Inside a robot's pedestal, a motor bracket and a cable tray hang side by side from a 10 mm top plate, each on four of these. The bracket's and the tray's seats lie 85 mm below the plate's underside. The plate has countersunk holes for M5 × 20 screws. The 5 mm bracket has slots 5.5 mm wide and 10.5 long, in which it slides to tension a belt, and takes M5 × 16 screws; the tray's lugs are 8 mm thick, with round sockets 12.4 mm wide and 3 deep, so they too leave 5 mm under the post. The belt pulls the bracket sideways with up to 700 N. It is dry in there, and 400 are used each year.

Sideways belt pull is the load that counts: 700 / 4 = 175 N on each post, held at both ends, gives 175 × 85 / 2 = 7.4 N m. A 12 mm aluminium bar sees about 45 MPa from that and moves about 0.13 mm, which the belt won't notice. At 10 mm it would move twice as far.

The diameter also gives the foot 2.75 mm of face, inside its chamfer, on each side of the bracket's slot, and it enters the tray's socket with 0.4 mm to spare.

I turn it from bar that already has the finished diameter, so only the ends are faced, chamfered and tapped. Both ends get M5, 13 mm deep; the screws reach in 10 and 11 mm. With both ends alike, nobody can fit one upside down.

The model, in FreeCAD:

```python
"""Waist standoff. Its foot is at z = 0, and it rises to the plate's underside; WAIST_MOTOR_Z and STANDOFF_FOOT are heights from the plate's top."""

import FreeCAD as App
import Part
from FreeCAD import Vector

PEDESTAL_PLATE = 10
WAIST_MOTOR_Z = -100
WAIST_BRACKET_T = 5
STANDOFF_D = 12
PITCH = {3: 0.5, 4: 0.7, 5: 0.8, 6: 1, 8: 1.25}


def bore(places, d, depth):
    """Holes down from these places, each given by its point and the direction it goes in."""
    return [Part.makeCylinder(d / 2, depth, point, direction) for point, direction in places]


def tapped(places, d, depth):
    return bore(places, d, depth) + bore(places, d - PITCH[d], depth + 3 * PITCH[d])


STANDOFF_FOOT = WAIST_MOTOR_Z + WAIST_BRACKET_T
d = STANDOFF_D
length = -PEDESTAL_PLATE - STANDOFF_FOOT
screw = 5
depth = 13

part = Part.makeCylinder(d / 2, length)
part = part.makeChamfer(0.5, [e for e in part.Edges if isinstance(e.Curve, Part.Circle)])

ends = [(Vector(0, 0, length), Vector(0, 0, -1)), (Vector(0, 0, 0), Vector(0, 0, 1))]
for hole in tapped(ends, screw, depth):
    part = part.cut(hole)

result = part.removeSplitter()
Part.show(result)
```
